- Job: one of two short cross members that carry the foot of a lamp column in a mobile disinfection tower.
- Datum: midway between two upright steel ribs, at the underside of the chassis tray.
- The ribs' inner faces stand 77 mm to each side. The member is fixed between them.
- The 3 mm tray lies on top of it, and the column's 8 mm flange on the tray.
- Two M8 x 45 screws come down through both, 37.1 mm to each side of the datum. Their lock nuts are 9 mm high.
- Sleeves of 12 mm outside diameter can be cut to length for these screws.
- Worst load: each screw pulls upward with 1,270 N, on top of full tightening.
- Dry space inside a closed base; 500 a year.

The member is a short beam that two tightened screws must not crush. I saw it from 30 x 20 x 2 mm steel box, 154 mm long, which fills the gap between the ribs and welds to them. S235 suits both the welding and the load.

The screws leave 45 - 8 - 3 - 9 = 25 mm for its height, so 20 mm fits with thread to spare. Each screw pulls 39.9 mm from a rib: 1,270 N x 39.9 mm is 51 N·m. On about 675 mm³ at the drilled section that gives some 75 MPa.

Tightening would fold a 2 mm wall. The upper wall therefore has a 9 mm clearance hole and the lower one a 12.2 mm hole. A sleeve goes in from below and stops against the upper wall, so the nut clamps through steel and not across the hollow.

CAD program (build123d, mm):

```python
"""Foot bearer. Lies between the ribs and takes two bolts of the column's foot.
The origin is at its mid-height, 10 mm below the datum at the tray's underside; its length runs along Y."""

import math
from build123d import *

BEARER_W = 30
BEARER_H = 20
BEARER_WALL = 2
BEARER_R = 3
SLEEVE_HOLE_D = 12.2
RIB_Y = 81
RIB_T = 4
FOOT_BEARER_END = RIB_Y - RIB_T
FLANGE_PCD = 105
FOOT_BOLT = FLANGE_PCD / 2 * math.cos(math.radians(45))
CLEAR = {3: 3.4, 4: 4.5, 5: 5.5, 6: 6.6, 8: 9}  # clearance holes
DOWN = (Align.CENTER, Align.CENTER, Align.MAX)
half_length = FOOT_BEARER_END
bolt_y = FOOT_BOLT

with BuildPart() as bearer:
    with BuildSketch(Plane.XZ):
        RectangleRounded(BEARER_W, BEARER_H, BEARER_R)
        RectangleRounded(BEARER_W - 2 * BEARER_WALL, BEARER_H - 2 * BEARER_WALL, BEARER_R - BEARER_WALL, mode=Mode.SUBTRACT)
    extrude(amount=half_length, both=True)
    with Locations((0, -bolt_y), (0, bolt_y)):
        Hole(CLEAR[8] / 2)
        Cylinder(SLEEVE_HOLE_D / 2, BEARER_H, align=DOWN, mode=Mode.SUBTRACT)  # the crush sleeve goes in from below

result = bearer.part
```
